A hand-turned M6 steel screw with 1 mm pitch feeds a slide on a test rig. Your part is the nut that joins the slide to the screw.

The slide is an aluminium plate 7 mm thick with an 11 mm reamed hole straight through it. The screw runs level across the hole, and its axis lies exactly in the plate's top surface. A groove clears the screw on both sides of the hole. Nothing may stand below the plate, because a rail passes close underneath. Above it there is free space.

The load along the screw is about 5.5 N in use, more if someone winds the slide against its end. The nut must line up with the screw when it is fitted, and it must then stay put without shake. Two a year.

A round nut dropped into the reamed hole lets the bore wall take the screw's push. The adhesive only has to stop it turning or lifting. At 10.94 mm it leaves 0.06 mm for the bond.

I turn it from brass, which runs well on a steel screw. The M6 thread is tapped across, 7 mm above the bottom, so it lies in the plate's top surface when the nut is flush below. That gives nearly 11 mm of thread, far more than 5.5 N needs, and it keeps wear low.

The nut is 13 mm high, so 6 mm stands above the plate. That covers the upper half of the thread, 1.8 mm of wall and a driver slot 1.2 deep. The slot runs parallel to the thread, so a screwdriver turns the nut into line before the adhesive sets. A 0.5 mm chamfer finishes the top edge.

The part in CadQuery (millimetres):

```python
"""Barrel nut."""

import cadquery as cq

SADDLE_WEB = 7
BARREL_D = 11
BARREL_H = 13
BARREL_PLAY = 0.06
BARREL_SLOT = (1.6, 1.2)  # a driver in it lines the nut up on the lead screw before it is bonded
BARREL_THREAD = 6

slot = cq.Workplane("XY", origin=(0, 0, BARREL_H - BARREL_SLOT[1])).box(
    BARREL_SLOT[0], BARREL_D, BARREL_SLOT[1], centered=(True, True, False)
)
tapped = (
    cq.Workplane("XZ", origin=(0, 0, SADDLE_WEB))
    .circle(BARREL_THREAD / 2)
    .extrude(BARREL_D / 2, both=True)
)

nut = (
    cq.Workplane("XY")
    .circle((BARREL_D - BARREL_PLAY) / 2)
    .extrude(BARREL_H)
    .faces(">Z")
    .edges()
    .chamfer(0.5)
    .cut(slot)
    .cut(tapped)
)

result = nut
```
